We need a piece that holds the battery up in a robotic mower. The pack is 96 × 40 mm in plan and weighs 0.7 kg. It sits in a bay that is open below, with its underside flush with the underside of the tub. Take the pack's centre on that face as datum. The tub offers two pilot holes of 3.1 mm for 3.9 mm thread-forming screws, 60 mm to either side along the pack's length and 13 mm deep.

A foam pad above the pack pushes down with about 30 N, and a 10 g shock adds 70 N. A cover closes the bay and leaves a room 134 × 46 mm and 6 mm deep under the tub, screw heads included. It is dry in there, apart from condensation. Dealers take the piece off to change the pack. 10,000 a year.

The piece must carry 100 N across 120 mm in a room only 6 mm deep. A flat strip does it. Screw heads of 3.2 mm leave 2.8 mm for the strip, so I take 2 mm sheet.

With the load spread evenly over the pack's 96 mm, the middle sees 50 × 60 − 50 × 24 = 1,800 N mm. A width of 16 mm gives a section modulus of 10.7 mm³, hence 170 MPa. That is below the 270 MPa tensile strength of DX51D, but the strip must not stay bent either, and such soft steel can yield from about 140 MPa. In practice the strip bends away from the stiff pack, whose ends then carry the load, 12 mm from the screws: 50 × 12 = 600 N mm, or 56 MPa, so the strip springs back.

At 131 mm it stays inside the cover's 134 mm. The holes are 4.5 mm, so that both screws find their pilots. Corners of 4 mm radius keep it from scratching hands and pack. At 10,000 a year one die blanks outline and holes in a stroke, from galvanised strip that needs no later coating.

CAD program (CadQuery, mm):

```python
"""Battery strap."""

import cadquery as cq

PACK_Y = -60
STRAP_SCREWS, STRAP_L, STRAP_W, STRAP_T = [(60, PACK_Y), (-60, PACK_Y)], 131, 16, 2

result = (
    cq.Workplane("XY")
    .workplane(offset=-STRAP_T)
    .rect(STRAP_L, STRAP_W)
    .extrude(STRAP_T)
    .edges("|Z")
    .fillet(4)
    .faces(">Z")
    .workplane(origin=(0, 0, 0))
    .pushPoints([(x, 0) for x, y in STRAP_SCREWS])
    .hole(4.5)
)
```
